A fixed, twisted steel rod of 12 mm turns a bottle gripper over, and this piece slides along the rod and passes its push on. It swivels on a stainless stem: from the stem's shoulder as datum, a journal of 8.35 mm rises 24 mm and ends in an M5 thread, for a 10 mm washer 1 mm thick and a screw head 9.5 mm wide and 2.75 mm high. The rod crosses the stem's axis between 38 and 48 mm up and pushes with at most 40 N. A flange, tilted 30° to the stem, crosses its axis 4.9 mm below the shoulder. The piece wears and must come off with one key from above. It runs without grease, in water up to 60 °C; 400 a year.

Acetal slides on the steel rod without grease, where bare stainless would gall. It also swivels directly on the journal, so no bush is needed.

The slot is 12.4 mm wide and 19 mm deep with a round end. It begins 31.2 mm up, below the rod's lowest reach, and is open at the top, so the rod can enter. The head is 24.5 mm across, which leaves 6 mm a side. With the rod 48 mm up, the root of a tine sees 40 N × 10.6 mm / 64 mm³ = 7 MPa.

The bore is 8.5 mm and 23.3 mm long: 0.15 mm of play round the journal and 0.7 mm at the end, for swelling. A 12 mm counterbore above it takes washer and screw. They end 27.8 mm up, clear of the rod, and a key reaches them through the slot once the rod is out of it.

Below, the neck is only 14.7 mm across, because from 17 mm on it would touch the tilted flange. It still has 3.1 mm of wall. The shape is turned from rod, then slotted on the mill.

CAD program (build123d, mm):

```python
"""Fork head. The wear part that slides on the host's guide rod. It swivels on the stem's journal, and one screw frees it."""

from build123d import *

END_PLAY_WET = 0.7  # of the head on its journal, as it grows longer in hot water
LEAD = 0.3  # lead-in chamfers
JOURNAL_D, JOURNAL_L = 8.5, 24
FORK_D, FORK_L, FORK_NECK_D, FORK_NECK_L, FORK_CONE = 24.5, 50.2, 14.7, 17.6, 6.6
FORK_SLOT, FORK_SLOT_H = 12.4, 19  # for the host's 12 mm guide rod
FORK_CBORE_D, FORK_SEAT_L = 12, JOURNAL_L - END_PLAY_WET


def outline(corners):
    """A face from corners (x, y, radius)."""
    with BuildSketch(mode=Mode.PRIVATE) as sketch:
        with BuildLine():
            Polyline([c[:2] for c in corners], close=True)
        make_face()
        for x, y, radius in corners:
            if radius:
                fillet(corner(sketch, x, y), radius)
    face = sketch.face()
    return face if face.normal_at().Z > 0 else -face


def corner(sketch, x, y):
    return sketch.vertices().sort_by_distance((x, y, 0))[0]


def stepped(*steps, start=0):
    """Half section of a turned piece, from z = start upward: (diameter, length), or (diameter, length, end diameter) for a cone."""
    points, z = [(0, start)], start
    for d, length, *end in steps:
        points += [p for p in [(d / 2, z)] if p != points[-1]]
        z += length
        points.append(((end[0] if end else d) / 2, z))
    return Plane.XZ * outline([(r, h, 0) for r, h in points + [(0, z)]])


def rims(part, *circles):
    """The round edges (diameter, z) of a piece."""
    return [e for e in part.edges().filter_by(GeomType.CIRCLE) for d, z in circles
            if abs(e.radius - d / 2) < 1e-3 and abs(e.arc_center.Z - z) < 1e-3 and abs(e.normal().Z) > 0.999]


with BuildPart() as part:
    revolve(stepped((FORK_NECK_D, FORK_NECK_L), (FORK_NECK_D, FORK_CONE, FORK_D), (FORK_D, FORK_L - FORK_NECK_L - FORK_CONE)), Axis.Z)
    with Locations((0, 0, FORK_L)):
        CounterBoreHole(JOURNAL_D / 2, FORK_CBORE_D / 2, FORK_L - FORK_SEAT_L)
    chamfer(rims(part, (JOURNAL_D, 0)), LEAD)
    with BuildSketch(Plane.YZ):
        with Locations((0, FORK_L)):
            SlotOverall(2 * FORK_SLOT_H, FORK_SLOT, rotation=90)
    extrude(amount=FORK_D, both=True, mode=Mode.SUBTRACT)

result = part.part
```
